- Strip above one side of a hutch's pull-out tray. It stops the drawn tray from tipping, and clamps the lower edge of a mesh window.
- Two to a hutch, 10,000 a year.
- Datum: the top of the wall rail behind it, 18 mm thick, and the front panel's inner face. The back panel is at 524 mm.
- The mesh, 1.8 mm thick, lies on the rail. Its lowest level wire is 10 mm below the datum and the next is 2.7 above. Upright wires come every 12.7 mm, counted from mid-length.
- The rail has a deep groove in its underside, up to 17 mm below the datum.
- The tray's side is 12 mm thick and runs 2 mm from the rail's face, with its top 16 mm below the datum.
- A full tray, let go 450 mm out, pushes up with 50 N at 72 mm from the front.
- The tray comes right out, and must find its way in again.

Tipping is stopped soonest by a small gap, so the strip is 13 mm high and its underside runs 3 mm above the tray's side. It is 10 mm thick. With the mesh behind it, it overlaps the tray's side by about 10 mm.

The strip is painted spruce, 523 mm long. Both ends are bevelled at 45° over the full height, which leads the tray in when it is offered up too high.

Four 3 × 25 mm screws, 140 mm apart, pass 7 mm below the top. They pass midway between upright wires, 3 mm above the lowest level wire, and enter the rail above its groove. Between two screws, 50 N gives 50 × 140 / 4 / (10 × 13² / 6) = 6 MPa.

The holes are countersunk on both faces. The strip then fits either wall and either way round, and can't be put on backwards.

The model, in FreeCAD:

```python
"""Kicker. It clamps the mesh's lower edge and keeps the drawn tray from tipping.

x = 0 is at mid-length, 262 mm behind the front panel's inner face, and z = 0 is the rail's top.
"""

import FreeCAD as App
import Part
from FreeCAD import Vector

DEPTH = 560
FLOOR, SILL = 380, 427  # lower and upper edge of the tray's slot
THICK = 18
SIDE = DEPTH - 2 * THICK
FIT, RELIEF = 0.2, 1  # play across and along a joint
KICKER_SCREW = (3, 25)
TOP_PLAY = 3
TRAY_SHEET = 4
RIM_HEIGHT = 27
KICKER, KICKER_THICK = SILL - FLOOR - TRAY_SHEET - RIM_HEIGHT - TOP_PLAY, 10  # section of the guide strip over each of the tray's sides
KICKER_SCREW_X, KICKER_SCREW_Z = (-210, -70, 70, 210), 7  # through the mesh's lowest cells, so far under the rail's top

KICKER_HOLES = [(x, -KICKER_SCREW_Z) for x in KICKER_SCREW_X]

half = (SIDE - RELIEF) / 2
outline = [(half, 0), (-half, 0), (KICKER - half, -KICKER), (half - KICKER, -KICKER), (half, 0)]  # its bevels lead the tray in
profile = Part.makePolygon([Vector(x, -KICKER_THICK / 2, z) for x, z in outline])
piece = Part.Face(profile).extrude(Vector(0, KICKER_THICK, 0))

cutters = []
for x, z in KICKER_HOLES:
    cutters.append(
        Part.makeCylinder((KICKER_SCREW[0] + FIT) / 2, KICKER_THICK + 2, Vector(x, -KICKER_THICK / 2 - 1, z), Vector(0, 1, 0))
    )
    for side in (-1, 1):  # countersunk on both faces, to serve either way round
        cutters.append(
            Part.makeCone(KICKER_SCREW[0], 0, KICKER_SCREW[0], Vector(x, side * KICKER_THICK / 2, z), Vector(0, -side, 0))
        )

result = piece.cut(cutters).removeSplitter()
Part.show(result)
```
